Two of these hold the ends of an idler wheel's fixed axle on a tracked underwater chassis. Take the axle's centre as datum: the axle end is 23.2 mm round with two flats 16 mm apart, and an M8 end bolt with a 28 mm washer clamps it sideways against a shoulder. The arm is joined to a steel cross plate 141 mm behind, which reaches from 27 mm below the centre to 37 mm above. Each arm takes 2.7 kN toward that plate from the track, 725 N upward on a step and 500 N sideways in a skid turn. The wheel and its axle must come out forward as one unit. 480 a year, for use in silt.

Since the wheel comes out forward with its axle, the arm needs an open slot, and the track's pull helps: it always presses the axle toward the closed end. The end bolt only has to clamp.

The slot is 16.6 mm wide, which gives the flats 0.6 mm of play and stops the axle turning. Its floor lies 11.6 mm behind the centre, where the round of the axle end rests. The nose reaches 24 mm round the centre, so the lips are nearly 16 mm deep and the washer bears on both.

The outline is flat, so it is laser-cut from 10 mm S235 and welded to the cross plate. It deepens from 48 mm at the nose to 64 mm at the weld. There the step load gives 725 × 141 / 6,827 = 15 MPa. Sideways it is weaker: 500 × 141 / 1,067 = 66 MPa, even with no help from the axle. That load sets the thickness.

The model, in CadQuery:

```python
"""Fork arm."""

import math
import cadquery as cq

PLAY = 0.1
SEAL_RAMP = (0.9, 2.5)  # the 20 degree lead-in of a seal land: height and length
IDLER_SEAL = (25, 52, 10)
PLATE_T = 10
IDLER_FLATS = 16
FORK_REACH = 141
FORK_UP = 37
FORK_DOWN = 27
FORK_NOSE = 24

SLOT_HALF = IDLER_FLATS / 2 + 0.3
IDLER_LAND = IDLER_SEAL[0] - PLAY / 2  # the bearing slides over it, and the seal's sleeve grips it
IDLER_END_R = IDLER_LAND / 2 - SEAL_RAMP[0]

# the shallow bend in the upper edge, rounded with a radius of 40
BEND_X = FORK_REACH - 30
BEND_ANGLE = math.atan2(FORK_UP - FORK_NOSE, BEND_X + FORK_NOSE)
BEND_LEG = 40 * math.tan(BEND_ANGLE / 2)

slot = (
    cq.Workplane("XY")
    .box(FORK_NOSE + IDLER_END_R, 2 * SLOT_HALF, PLATE_T, centered=(False, True, False))
    .edges("|Z and >X")
    .fillet(4)
    .translate((-FORK_NOSE, 0, 0))
)

arm = (
    cq.Workplane("XY")
    .moveTo(FORK_REACH, -FORK_DOWN)
    .lineTo(FORK_REACH, FORK_UP)
    .lineTo(BEND_X + BEND_LEG, FORK_UP)
    .tangentArcPoint(
        (BEND_X - BEND_LEG * math.cos(BEND_ANGLE), FORK_UP - BEND_LEG * math.sin(BEND_ANGLE)),
        relative=False,
    )
    .lineTo(-FORK_NOSE, FORK_NOSE)
    .lineTo(-FORK_NOSE, -FORK_NOSE)
    .close()
    .extrude(PLATE_T)
    .edges("|Z and <X")
    .fillet(9)
    .cut(slot)
    # the mouth of the slot
    .edges(cq.selectors.BoxSelector((-FORK_NOSE - 1, -SLOT_HALF - 1, 1), (-FORK_NOSE + 1, SLOT_HALF + 1, PLATE_T - 1)))
    .fillet(1)
)

result = arm
```
